Please design the beam that carries one rail of a sorting robot's floor track. Heights are from the floor, widths from the track's centre line.

- Below: cross ties, top at 35 mm, at most 1,100 mm apart.
- Above: the rail's seat, underside at 155 mm, from 75 to 205 mm out. The rail runs at 150 mm.
- Outside: two tubes that join the beam, with their inner faces at 210 mm.
- Inside: keep clear of a cable trough that reaches 63 mm.
- Ends: flanges whose inner faces are 4,836 mm apart.

The worst load comes with the robot's arm fully out: two runner blocks, 397 mm apart, press down with 31 and 10 kN anywhere along the rail. The seat is machined after it is joined to the beam. It stands indoors, in dust and some oil. We need 48 a year.

The neighbours leave 120 mm between ties and seat, and 60 mm from the rail's line to the outer tubes. Centring the beam under the rail makes it 120 mm wide as well, so a standard square hollow section fits, with its inner face at 90 mm, clear of the trough.

S235 section welds readily, and the only work is two saw cuts at 4,836 mm. Folded plate would need long seams for the same box.

The wall follows from bending. With 31 kN in the middle of an 1,100 mm span and 10 kN beside it, the moment is about 9.3 kN m. A 6 mm wall gives a section modulus of about 94 cm³, so the stress is 99 MPa against a yield of 235 MPa. Deflection is about 0.8 mm as a simple span; the seat and the neighbouring spans reduce it. There are no holes, because everything joins to the outside.

The part in build123d (millimetres):

```python
"""Rail beam."""

from functools import cache
from build123d import *

RIGHT = (1, 0, 0)
BACK = (0, 1, 0)
UP = (0, 0, 1)
SECTION = 4876  # a section of the track, over its end flanges
SECTION_FLANGE_T = 20
TUBE_LENGTH = SECTION - 2 * SECTION_FLANGE_T
BEAM, BEAM_WALL = 120, 6


def across(axis, at):
    """The sketch plane square to an axis. Its coordinates are (y, z) for X, (x, z) for Y and (x, y) for Z."""
    return {"X": Plane.YZ.offset(at), "Y": Plane.XZ.offset(-at), "Z": Plane.XY.offset(at)}[axis]


ALONG = {"X": RIGHT, "Y": BACK, "Z": UP}


def plate(axis, lo, hi, corners, radius=0, mode=Mode.ADD):
    with BuildSketch(across(axis, lo)) as outline:
        Polygon(*corners, align=None)
        if radius:
            fillet(outline.vertices(), radius)
    extrude(outline.sketch, hi - lo, dir=ALONG[axis], mode=mode)


def panel(axis, lo, hi, size, at=(0, 0), radius=0, mode=Mode.ADD):
    plate(axis, lo, hi, [(at[0] + i * size[0] / 2, at[1] + j * size[1] / 2) for i, j in ((-1, -1), (1, -1), (1, 1), (-1, 1))], radius, mode)


def window(axis, lo, hi, size, at=(0, 0), radius=8):
    panel(axis, lo, hi, size, at, radius, Mode.SUBTRACT)


def hollow_section(axis, length, size, wall):
    """Rectangular tube to EN 10219, about its middle."""
    panel(axis, -length / 2, length / 2, size, radius=2 * wall)
    window(axis, -length / 2, length / 2, (size[0] - 2 * wall, size[1] - 2 * wall), radius=wall)


@cache
def make_rail_beam():
    with BuildPart() as beam:
        hollow_section("Y", TUBE_LENGTH, (BEAM, BEAM), BEAM_WALL)
    return beam.part


result = make_rail_beam()
```
